Close the underside of a round motor housing on a drone, and hold what is inside it. Heights count up from the housing's lower rim.

The housing is 72 mm outside and 69 inside. A speed controller, a round board 1.6 mm thick, has its underside at 13.4. It has to be pressed upward against four bosses with M2.5 threads, on a radius of 30 mm at 45 degrees; the board has 2.7 mm holes there. Soft cooling pads above it push back. Parts on the board hang down to 3.8, but its lamp, close behind the lens described below, only to 6.4.

At angle 0 the housing has a window 12 mm wide, open at the rim. A loose lamp lens fills it from height 1.5 upward; its flat back lies 32 mm from the centre, and nothing holds it yet from below or behind.

Expect rain, vibration and -20 to 60 °C. The cover comes off for service. Output is 1,200 a year.

Cover, board clamp and lens holder can be one moulding, and 1,200 a year justify its tool. PA6-GF30 keeps the posts stiff when the controller is warm.

The floor is a 1.5 mm disc of 68.6 mm, which leaves 0.2 mm all round in the housing. That stays below the hanging parts. Four posts rise 13.4 mm to the board. Each is hollow from below, with a 5 mm well that ends 2 mm under the top, so an M2.5 x 8 screw reaches through the board into the housing. The same four screws hold cover and board, and press the cooling pads. The wells also keep the post walls near 1 mm, close to the floor's thickness, which limits sink marks.

A tab 11.6 mm wide reaches out to the housing's edge under the lens, carries it and sets the cover's angle. A rib 2.5 mm high stands 0.2 mm behind the lens and stops it from falling inward. Posts and wells taper slightly for release.

The model, in CadQuery:

```python
"""Pod cover."""

import math
import cadquery as cq

CLEAR = {2.2: 2.4, 2.5: 2.9, 3: 3.4, 4: 4.5}  # clearance holes, ISO 273
POD_D = 72
POD_Z = (-13, 7)
BAY_D = 69
LEDGE_Z = 2
COVER_T, COVER_SCREW_R, POST_D, POST_BORE, POST_FLOOR, MOULDED_PLAY = 1.5, 30, 7.2, 5, 2, 0.2
LENS_W = 12
LENS_BACK = 32
ESC_T = 1.6

top = LEDGE_Z - ESC_T - POD_Z[0]
tab_y = LENS_W / 2 - MOULDED_PLAY
tab_x = math.sqrt((POD_D / 2) ** 2 - tab_y**2)

# a tab under the lens clocks it
tab = (
    cq.Workplane("XY")
    .moveTo(0, -tab_y)
    .lineTo(tab_x, -tab_y)
    .threePointArc((POD_D / 2, 0), (tab_x, tab_y))
    .lineTo(0, tab_y)
    .close()
    .extrude(COVER_T)
)
# a rib keeps the lens in its window
rib = (
    cq.Workplane("XY")
    .box(1.2, LENS_W, 2.5, centered=(False, True, False))
    .translate((LENS_BACK - MOULDED_PLAY - 1.2, 0, COVER_T))
)

screws = cq.Workplane("XY").polarArray(COVER_SCREW_R, 45, 360, 4)
post = cq.Solid.makeCone(POST_D / 2, POST_D / 2 - 0.15, top)
bore = cq.Solid.makeCone(POST_BORE / 2 + 0.12, POST_BORE / 2, top - POST_FLOOR)

cover = (
    cq.Workplane("XY")
    .circle(BAY_D / 2 - MOULDED_PLAY)
    .extrude(COVER_T)
    .union(tab)
    .union(rib)
    .union(screws.eachpoint(lambda loc: post.moved(loc)))
    .cut(screws.eachpoint(lambda loc: bore.moved(loc)))
    .cut(screws.circle(CLEAR[2.5] / 2).extrude(top))
)

result = cover
```
